Job: give a spring catch something to hold on the inside of a drone's battery cover. The cover is 2 mm ABS and drops almost vertically onto the top plate.

Datum: centre of the plate's upper face; y towards the tail, z up.

- Nose wall of the cover: its inner face is at y = −234.6 at z = 46 and leans 8° towards the tail as it rises. No screw may show outside.
- Spring: 23 mm wide. When shut, its holding face slopes at 45°, up towards the nose, through y = −212, z = 46.4, and must rest on this part. Its upright leg has its front face at y = −208.4 and must stay clear.
- On closing, this part pushes the spring aside; on opening, the spring lets go at about 30 N.
- Hundreds of openings a year; 100 pieces a year.

The part is bonded, since no screw may show, and ABS on an ABS wall bonds well. It is milled from bar: the profile on end, then faced to length.

The spring's 45° face asks for a 45° upper flank. The lower flank has the same slope, so the ridge also wedges the spring aside as the cover comes down. The two meet at a right angle, rounded by 2 mm to slide without digging in, and the tip stays 4.4 mm clear of the spring's upright leg.

At 28 mm wide it leaves 2.5 mm each side of the spring for a cover that sits a little off centre. The body is 20 mm high and cut at the back to the wall's 8° lean. That gives about 28 × 20 mm of bond, so a 30 N pull shears it with only about 0.05 MPa. The pull acts up to 22 mm from the wall, though, and so also peels at the bond's upper edge, with 30 × 22 / (28 × 20² / 6) = 0.35 MPa. That is the greater load, and still little for a sound ABS bond, which carries several MPa.

The part in build123d (millimetres):

```python
"""Strike. A 90 degree ridge on the inside of the nose wall; the catch bears on its upper flank."""

import math
from build123d import *

BELLY_Z = 395
PLATE_T, DECK_T = 2.5, 2  # bottom and top plate
WALL_H = 120
FLOOR_Z = BELLY_Z + PLATE_T
ROOF_Z = FLOOR_Z + WALL_H
DECK_Z = ROOF_Z + DECK_T
CANOPY_WALL = 2
GASKET_T = 2
GASKET_SQUEEZE = 0.7
RIM = DECK_Z + GASKET_T - GASKET_SQUEEZE
NOSE = (72, -232, 598)
RIM_NOSE = (73, -243, RIM)
CATCH_T = 0.8
CATCH_Y = -208
CATCH_KNEE = 43
CATCH_NOSE = 11
STRIKE_W, STRIKE_OUT, STRIKE_R = 28, 4, 2


def cos(degrees):
    return math.cos(math.radians(degrees))


def mirrored(point, x=1, y=1):
    return (x * point[0], y * point[1], point[2])


def facet(a, b, c):
    """The plane through three corners, facing up and out."""
    normal = (Vector(b) - Vector(a)).cross(Vector(c) - Vector(a))
    return Plane(a, z_dir=normal if normal.Z > 0 else -normal)


def across(a, b):
    return (a, b, mirrored(b, x=-1))


NOSE_WALL = across(RIM_NOSE, NOSE)
NOSE_INSIDE = facet(*((x, y, z - DECK_Z) for x, y, z in NOSE_WALL)).offset(-CANOPY_WALL)

apex = (CATCH_Y - STRIKE_OUT, CATCH_KNEE + STRIKE_OUT - CATCH_T / 2 / cos(45))
with BuildPart() as strike:
    with BuildSketch(Plane.YZ) as profile:
        Polygon(apex, (apex[0] - STRIKE_W, apex[1] + STRIKE_W), (apex[0] - STRIKE_W, apex[1] - STRIKE_W), align=None)
        fillet(profile.vertices().sort_by(Axis.X)[-1], STRIKE_R)
        with Locations(apex):
            Rectangle(2 * STRIKE_W, 2 * (CATCH_NOSE - 1), mode=Mode.INTERSECT)
    extrude(amount=STRIKE_W / 2, both=True)
    split(bisect_by=NOSE_INSIDE, keep=Keep.BOTTOM)

result = strike.part
```
